Two of these carry 1.5 A at 8.4 V from a charger's plug into a battery robot that works in chlorinated or salted pool water, so 60,000 are made a year. Measured inward from a seat in a plastic carrier, a 4.4 mm hole runs outward from 0 to -4.3 mm, a wall with a 4.8 mm hole follows to -6.5 mm, and the plug needs a round pin of 4.5 mm standing 5.5 mm proud of that wall. Behind the seat is a pocket 10.6 mm across and 13 mm deep, later filled with resin to 12 mm, where a 0.5 mm² lead must be joined; pulling the plug off drags the contact outward.

The tip is bare in pool water, so it is 316 throughout, with no plating to wear off. Steel conducts poorly, but over 12 mm of a 4.5 mm pin the resistance is about 0.6 milliohm, or 1.3 mW at 1.5 A.

The pin reaches 12 mm out from the seat: 6.5 mm through the plastic and 5.5 mm for the plug. It is 0.1 mm larger than the carrier's hole, so it presses in. A collar 7 mm across and 1.6 mm thick lands on the seat and takes the pull of the plug.

Stainless steel is awkward to solder, so the inner end is a crimp barrel, 2.8 mm across with a bore of 1.3 x 3.5 mm. It ends at 6 mm, which leaves 6 mm of resin over the lead's insulation. All this is round and steps along one axis, so it is headed from wire in several blows, and the bore is then drilled.

The model, in build123d:

```python
"""Charging contact."""

from build123d import *

CONTACT_D = 4.5
CONTACT_TIP_Y = -165
CONTACT_SEAT_Y = -153
BARREL_D, BARREL_BORE, BARREL_END = 2.8, (1.3, 3.5), 6  # the contact's crimp barrel, for a 0.5 mm2 lead
CONTACT = [(0, CONTACT_TIP_Y - CONTACT_SEAT_Y), (CONTACT_D / 2 - 0.3, CONTACT_TIP_Y - CONTACT_SEAT_Y), (CONTACT_D / 2, CONTACT_TIP_Y - CONTACT_SEAT_Y + 0.3),
           (CONTACT_D / 2, 0), (3.2, 0), (3.5, 0.3), (3.5, 1.3), (3.2, 1.6), (BARREL_D / 2 + 0.3, 1.6), (BARREL_D / 2, 2.1), (BARREL_D / 2, BARREL_END),
           (BARREL_BORE[0] / 2, BARREL_END), (BARREL_BORE[0] / 2, BARREL_END - BARREL_BORE[1]), (0, BARREL_END - BARREL_BORE[1])]  # pin, collar, barrel that is crimped on the lead

with BuildPart() as contact:
    with BuildSketch(Plane.XZ):
        Polygon(*CONTACT, align=None)
    revolve(axis=Axis.Z)

result = contact.part
```
